Four identical columns carry a robot's upper body above its equipment deck. Design one.

It stands on the deck's top face, over an M6 stud that projects 11 mm. The stud comes up through a 9 mm hole in the deck, out of a steel post that fills the hole and ends 0.5 mm below the top face. The steel plate it carries lies 92 mm higher, and an M6 screw comes down through that plate and reaches 11 mm into the column. Stud and screw share the column's axis. The columns stand 234 mm apart across the robot and 80 mm fore and aft.

When a visitor pushes the head with 50 N, 923 mm above the deck, a column sees about 290 N along its axis, pull or push, and 12.5 N sideways. It must be possible to tighten it on its stud from the side, with boards close by. 480 a year.

The loads are small, so tightening decides the shape. Hexagon bar, 13 mm across flats, takes an ordinary spanner anywhere along its length, and needs no milled flats. I choose free-cutting steel because the only work is sawing, facing and tapping; it is zinc plated afterwards.

The length is 92 mm between faced ends. Each end has an M6 thread 15 mm deep, 4 mm more than the stud or screw uses, so neither bottoms before the joint is tight.

At the threaded ends about 118 mm² of steel remains, and 290 N gives 2.5 MPa. The sideways 12.5 N adds at most 12.5 × 92 / 220 = 5.2 MPa in bending. A thinner bar would carry that too, but 13 mm leaves 3.5 mm of wall around the thread and a rim at least 2 mm wide that bears on the deck around its 9 mm hole.

CAD program (CadQuery, mm):

```python
"""Torso post."""

import math
import cadquery as cq

PITCH = {3: 0.5, 4: 0.7, 5: 0.8, 6: 1.0, 8: 1.25}
HEX_BAR = 13
TORSO_POST_L = 92
POST_THREAD = 15


def drill_depth(size, thread):
    return thread + 3 * PITCH[size]


def tapped(body, size, face, thread):
    """Blind thread that runs in from the middle of a face, with the tap drill's depth beyond."""
    return (
        body.faces(face)
        .workplane(origin=(0, 0, 0))
        .cboreHole(size - PITCH[size], size, thread, drill_depth(size, thread))
    )


length = TORSO_POST_L

post = cq.Workplane("XY").polygon(6, HEX_BAR / math.cos(math.pi / 6)).extrude(length)
post = tapped(post, 6, "<Z", POST_THREAD)
post = tapped(post, 6, ">Z", POST_THREAD)

result = post
```
